- Needed: a cover for the slotted nut on the end of a robot's elbow shaft, to keep dust, drips and sleeves off it.
- Datum: the machined face on which the nut bears, about 170 mm across.
- Nut: 85 mm outside, 12 mm high.
- Shaft: ends 15 mm above the face, with a central M8 thread 16 mm deep.
- The bearings behind have seals of their own, so the cover need not be tight.
- Load: knocks only. It must come off with one hand tool for the nut to be retightened.
- 300 a year.

Only knocks load this cover, so light 6061 turned from bar will do. At 300 a year a lathe needs no tooling, whereas a moulded or pressed cap would.

The roof is 6 mm thick and rests on the shaft's end, held by one M8 screw. The skirt is 13.5 mm deep inside and stops 1.5 mm short of the machined face. The screw therefore always clamps roof to shaft and never bends the cap over its rim. That leaves a narrow slit, which is acceptable because the bearings are sealed.

The inside is 90 mm, 2.5 mm clear of the nut all round. With a 10 mm skirt the outside is 110 mm, well within the machined face. A 4 mm chamfer takes the sharp outer edge off.

The model, in OpenSCAD:

```openscad
// Elbow cap.

$fn = 192;

clear_8 = 9;
km13_outer = 85;
km13_high = 12;

cap_t = 6;

// Covers a shaft's nut; z = 0 lies on the shaft's end.
module cap(nut_outer, nut_high) {
    rim = -nut_high - 1.5;
    bore_r = clear_8 / 2;
    inner_r = (nut_outer + 5) / 2;
    outer_r = (nut_outer + 25) / 2;

    rotate_extrude()
        polygon([
            [bore_r, 0],
            [inner_r, 0],
            [inner_r, rim],
            [outer_r - 0.5, rim],
            [outer_r, rim + 0.5],
            [outer_r, cap_t - 4],
            [outer_r - 4, cap_t],
            [bore_r, cap_t]
        ]);
}

cap(km13_outer, km13_high);
```
